This upright hangs under the pan arm of an underwater camera head and carries the tilt bearing on one side of the camera. Datum: the tilt axis, which runs along Y; Z up. The camera is centred at Y 0 and looks along +X.

- Above: the pan arm's underside is at Z 233. Its five M5 screws come down at Y 161, X −44 to 44 in steps of 22.
- Bearing: a bush 44 mm outside and 20 mm long, from Y 146 to 166. Friction washers 78 mm across press on both end faces.
- Stop: an 8 mm pin on the tilting side reaches 6.5 mm past the Y 146 face, 31.5 mm from the axis, straight below it when level. Tilt must end at 90° down and 60° up.
- The tilting shelf reaches Y 150, beyond 90 mm from the axis.

The hanging load bends the part with 35 N m. Sea water; five a year.

The shelf sweeps out to Y 150, yet the bearing face must be at Y 146. So the part is a 10 mm plate from Y 156 to 166 with an 80 mm boss standing 10 mm toward the camera. The shelf passes the plate by 6 mm, and the boss gives the bush its full 20 mm. It is milled from 6061-T6 and anodised.

An arc slot in the boss, 8.4 mm wide and 7 mm deep, covers 150° and ends the tilt both ways. Its closed floor shuts the stop pin in.

The plate widens upward to 110 mm for the five M5 threads, each 12 mm deep. A 62 mm wide arched window saves mass and leaves two 24 mm strips. They are the weakest section: 35 000 / (48 × 10² / 6) = 44 MPa, far below the alloy's proof strength.

CAD program (CadQuery, mm):

```python
"""Cheek. In the tilt's coordinates."""

import math
import cadquery as cq

DOWEL = 8
PLATE = 10
CAR_T = 12
SWIVEL_D = 80
SWIVEL_T = 8
SWIVEL_BOSS = 10
FRICTION_T = 2
SWIVEL_DOWEL = 31.5
BUSH_D = 44
STOP_SLOT = 7
BUSH_AT = SWIVEL_T + FRICTION_T  # from the tilting plate's outer face, at Y 136, to the bush
BAR_DROP = CAR_T + BUSH_AT + SWIVEL_BOSS
TILT_DROP, TILT_UP, TILT_DOWN = 275, 60, 90  # the axis runs through the housing, level with the load's centre of mass
TILT_PLATE_Y = 126
CHEEK_Y = TILT_PLATE_Y + PLATE + BUSH_AT + SWIVEL_BOSS
CHEEK_W, CHEEK_R, CHEEK_SCREWS, ARCH_W, ARCH_LOW, ARCH_TOP = 110, 45, (-44, -22, 0, 22, 44), 62, 95, 157
CHEEK_H = TILT_DROP - BAR_DROP - PLATE
SHELF_Z = 90
PITCH = {3: 0.5, 4: 0.7, 5: 0.8, 6: 1, 8: 1.25, 10: 1.5, 16: 1}
CORE = {3: 2.5, 4: 3.3, 5: 4.2, 6: 5, 8: 6.8, 10: 8.5, 16: 15}


def polar(r, degrees):
    return r * math.cos(math.radians(degrees)), r * math.sin(math.radians(degrees))


def tangent(x, y, r, side):
    """Where a line from (x, y) touches a circle about the origin."""
    return polar(r, math.degrees(math.atan2(y, x) + side * math.acos(r / math.hypot(x, y))))


plate = (
    cq.Workplane("XZ", origin=(0, CHEEK_Y, 0))
    .moveTo(*tangent(-CHEEK_W / 2, SHELF_Z, CHEEK_R, 1))
    .threePointArc((0, -CHEEK_R), tangent(CHEEK_W / 2, SHELF_Z, CHEEK_R, -1))
    .lineTo(CHEEK_W / 2, SHELF_Z)
    .lineTo(CHEEK_W / 2, CHEEK_H)
    .lineTo(-CHEEK_W / 2, CHEEK_H)
    .lineTo(-CHEEK_W / 2, SHELF_Z)
    .close()
    .extrude(-PLATE)
)

arch = (
    cq.Workplane("XZ", origin=(0, CHEEK_Y, (ARCH_LOW + ARCH_TOP) / 2))
    .rect(ARCH_W, ARCH_TOP - ARCH_LOW)
    .extrude(-PLATE)
    .edges("|Y and >Z")
    .fillet(ARCH_W / 2 - 2)
    .edges("|Y and <Z")
    .fillet(6)
)

mouth = cq.Workplane("XZ", origin=(0, CHEEK_Y - SWIVEL_BOSS, 0))
boss = mouth.circle(SWIVEL_D / 2).extrude(-SWIVEL_BOSS, combine=False)

# ends the tilt, and its floor shuts the stop pin in
start, end = 270 - TILT_DOWN, 270 + TILT_UP
inner = SWIVEL_DOWEL - (DOWEL + 0.4) / 2
outer = SWIVEL_DOWEL + (DOWEL + 0.4) / 2
stop_slot = (
    cq.Workplane("XZ", origin=(0, CHEEK_Y - SWIVEL_BOSS, 0))
    .moveTo(*polar(outer, start))
    .threePointArc(polar(outer, (start + end) / 2), polar(outer, end))
    .tangentArcPoint(polar(inner, end), relative=False)
    .threePointArc(polar(inner, (start + end) / 2), polar(inner, start))
    .tangentArcPoint(polar(outer, start), relative=False)
    .close()
    .extrude(-STOP_SLOT)
)

cheek = (
    plate.cut(arch)
    .union(boss)
    .faces("<Y")
    .workplane(origin=(0, 0, 0))
    .hole(BUSH_D)
    .faces("<Y")
    .edges(cq.selectors.RadiusNthSelector(0))
    .chamfer(0.5)
    .cut(stop_slot)
)

# blind M5 threads, with the tap drill's hole below them
cheek = (
    cheek.faces(">Z")
    .workplane(origin=(0, CHEEK_Y + PLATE / 2, 0))
    .pushPoints([(x, 0) for x in CHEEK_SCREWS])
    .cboreHole(CORE[5], 5, 12, 12 + 2.5 * PITCH[5])
)

result = cheek
```
